Close the right end of a slow aircraft's wing with a smooth fairing. The wing section is 900 mm long and up to 107 mm deep, and the fairing may stand out no more than 75 mm. It fits round a soft foam spigot that projects 5 mm from the end rib; the spigot's outline lies 0.45 mm inside the fairing's outer surface. Air loads are only tens of pascals, but the part cools from 20 to -45 °C in flight while the wooden wing hardly shrinks. Every gram sits at the end of a long lever. Two are needed each year.

Nothing but air pushes on this part, so weight decides. I vacuum-form it from polycarbonate to a 0.3 mm wall, about 0.36 kg/m². Sintered nylon at a practical 0.8 mm would weigh 0.8 kg/m².

Each cross-section is half an ellipse that stands out by 0.53 of the local wing depth, so the cap is 57 mm deep at most. It narrows from the rim outward and lifts off a plain plug. Square to the rim, the flat front end, 14 mm high and 8 mm deep, would have no draft, so it leans back by 3°, or 0.4 mm, as the rear end leans forward. The curve also stiffens the thin sheet.

The rim follows the wing section from 2 to 888 mm behind the leading edge, set 0.15 mm inside it and true to some tenths of a millimetre. The 0.3 mm wall leaves 0.15 mm for glue round the spigot. Over that length polycarbonate shrinks by nearly 4 mm in the cold. The foam gives way, so the rim isn't held hard against the rib.

The wing's highest point lies between the stations at 180 and 270 mm, so `TIP_Y` has one more, at 220 mm. Without it the rim would run flat there, up to 1.5 mm below the wing's surface, and stand about 0.5 mm proud near 160 and 300 mm.

CAD program (CadQuery, mm):

```python
"""Right tip cap."""

import math
import cadquery as cq

SHELL = 0.3
FLAT = 1  # straight between two arcs of a section
CHORD = 900
WING_TILT = 2
WING_FLAT = 783
WING_ARCS = [(600, 4), (400, 5), (100, 10), (93, 9), (14, 103), (121, 9), (121, 9), (121, 10), *[(470, 2.5)] * 2, (440, 3, 11), (240, 2), *[(470, 2.5)] * 4, (1500, 2, 33), (450, 1), (1700, 2.5, 4), (1800, 0.5), *[(1800, 3)] * 3]  # radius, angle and flat: a Clark Y section
RIB_INSET = 0.15
TIP_Y = (2, 5, 12, 25, 50, 100, 180, 220, 270, 400, 550, 700, 800, 888)  # the wing is highest near 220
TIP_BULGE = 0.53  # of the local thickness
SEAM = 0.1
END_DRAFT = 3
TIP_SECTIONS = 60
X = cq.Vector(1, 0, 0)
Z = cq.Vector(0, 0, 1)


class Aerofoil:
    """A section of flats and arcs that runs clockwise: from the lower trailing edge, round the nose, to the upper one. Places on it are girths."""

    def __init__(self, start, heading, first, arcs):
        self.runs, self.length, point, way = [], 0, cq.Vector(*start), math.radians(heading)
        runs = [run for radius, angle, *flat in arcs for run in ((radius * math.radians(angle), radius), (sum(flat) or FLAT, 0))]
        for length, radius in [(first, 0), *runs[:-1], (None, 0)]:
            length = length or (start[0] - point.x) / math.cos(way)  # the last flat ends over the start
            self.runs.append((self.length, length, radius, point, way))
            self.length += length
            point, way = self.state(self.length)
        self.nose = self.solve(lambda s: -math.cos(self.state(s)[1]), 0, self.length)

    @staticmethod
    def solve(f, plus, minus):
        for _ in range(44):
            middle = (plus + minus) / 2
            plus, minus = (middle, minus) if f(middle) > 0 else (plus, middle)
        return plus

    def state(self, girth):
        begin, _, radius, point, way = next((r for r in reversed(self.runs) if r[0] <= girth), self.runs[0])
        if not radius:
            return point + cq.Vector(math.cos(way), math.sin(way)) * (girth - begin), way
        turned = way - (girth - begin) / radius
        return point + cq.Vector(math.sin(way) - math.sin(turned), math.cos(turned) - math.cos(way)) * radius, turned

    def at(self, girth):
        return self.state(girth)[0]

    def floor(self, y):
        return self.at(self.solve(lambda s: self.at(s).x - y, 0, self.nose)).y

    def roof(self, y):
        return self.at(self.solve(lambda s: self.at(s).x - y, self.length, self.nose)).y


def section(y, bottom, top, half, waist):
    """The +x half of a rounded outline across the aircraft at y, widest at the waist."""
    points = []
    for high in (top - waist, bottom - waist):
        turns = [k * math.pi / 400 for k in range(201)]
        fine = [cq.Vector(half * math.sin(t), y, waist + high * math.cos(t)) for t in turns]
        run = [0]
        for a, b in zip(fine, fine[1:]):
            run.append(run[-1] + (b - a).Length)
        marks = [run[-1] * k / 7 for k in range(7)]
        spots = [(sum(r <= s for r in run) - 1, s) for s in marks]
        points.append([fine[i] + (fine[i + 1] - fine[i]) * ((s - run[i]) / (run[i + 1] - run[i])) for i, s in spots])
    ways = [X * (way * (q[1] - q[0]).Length) for q, way in zip(points, (1, -1))]
    curve = cq.Edge.makeSpline(
        [*points[0], cq.Vector(half, y, waist), *points[1][::-1]],
        tangents=ways,
        parameters=list(range(15)),
        scale=False,
    )
    return cq.Wire.assembleEdges([curve, cq.Edge.makeLine(cq.Vector(0, y, bottom), cq.Vector(0, y, top))])


def even(rows, count):
    """Rows at even steps, on curves that pass through the given ones and never overshoot them."""
    steps = [math.hypot(b[0] - a[0], max(abs(v - u) for u, v in zip(a[1:4], b[1:4]))) for a, b in zip(rows, rows[1:])]
    rates = [[(v - u) / h for u, v in zip(a, b)] for a, b, h in zip(rows, rows[1:], steps)]
    slopes = [rates[0], *([2 * p * q / (p + q) if p * q > 0 else 0 for p, q in zip(a, b)] for a, b in zip(rates, rates[1:])), rates[-1]]
    out = []
    for i in range(count):
        s, k = i * sum(steps) / (count - 1), 0
        while k < len(steps) - 1 and s > steps[k]:
            s, k = s - steps[k], k + 1
        t, h = s / steps[k], steps[k]
        out.append([(1 + 2 * t) * (1 - t) ** 2 * a + t * (1 - t) ** 2 * h * p + t * t * (3 - 2 * t) * b + t * t * (t - 1) * h * q for a, b, p, q in zip(rows[k], rows[k + 1], slopes[k], slopes[k + 1])])
    return out


def hull(rows, count, wall=0.0):
    """The +x half of a smooth body through rows. With wall, the room inside it: this stops short of the closed ends."""
    rows = even(rows, count)
    if wall:
        near = [(rows[max(k - 1, 0)], rows[min(k + 1, count - 1)]) for k in range(count)]
        rows = [[r[0], *(r[i] + way * wall * math.hypot(1, (b[i] - a[i]) / (b[0] - a[0])) for i, way in ((1, 1), (2, -1), (3, -1))), r[4]] for r, (a, b) in zip(rows, near)]
        for end, inner, way in ((0, 1, -1), (-1, -2, 1)):
            share = way * -1.3 * wall / (rows[inner][0] - rows[end][0])
            rows[end] = [u + (v - u) * share for u, v in zip(rows[end], rows[inner])]
    sections = [section(*r) for r in rows]
    for end, way in ((0, 1), (-1, -1)):  # a closed end of a formed half leans for draft
        foot = cq.Vector(0, rows[end][0], 0)
        sections[end] = sections[end].rotate(foot, foot + Z, way * END_DRAFT)
    return cq.Workplane(obj=cq.Solid.makeLoft(sections))


TILT = math.radians(WING_TILT)
WING = Aerofoil((CHORD * math.cos(TILT), -CHORD * math.sin(TILT)), 180 - WING_TILT, WING_FLAT, WING_ARCS)
TIP = [
    (
        y,
        WING.floor(y) + RIB_INSET,
        WING.roof(y) - RIB_INSET,
        TIP_BULGE * (WING.roof(y) - WING.floor(y)),
        (WING.floor(y) + WING.roof(y)) / 2,
    )
    for y in TIP_Y
]

beyond_seam = cq.Workplane("XY").box(200, 1200, 400, centered=(False, True, True)).translate((SEAM, CHORD / 2, 0))

result = (
    hull(TIP, TIP_SECTIONS)
    .intersect(beyond_seam)
    .cut(hull(TIP, TIP_SECTIONS, SHELL))
    .mirror("YZ")
)
```
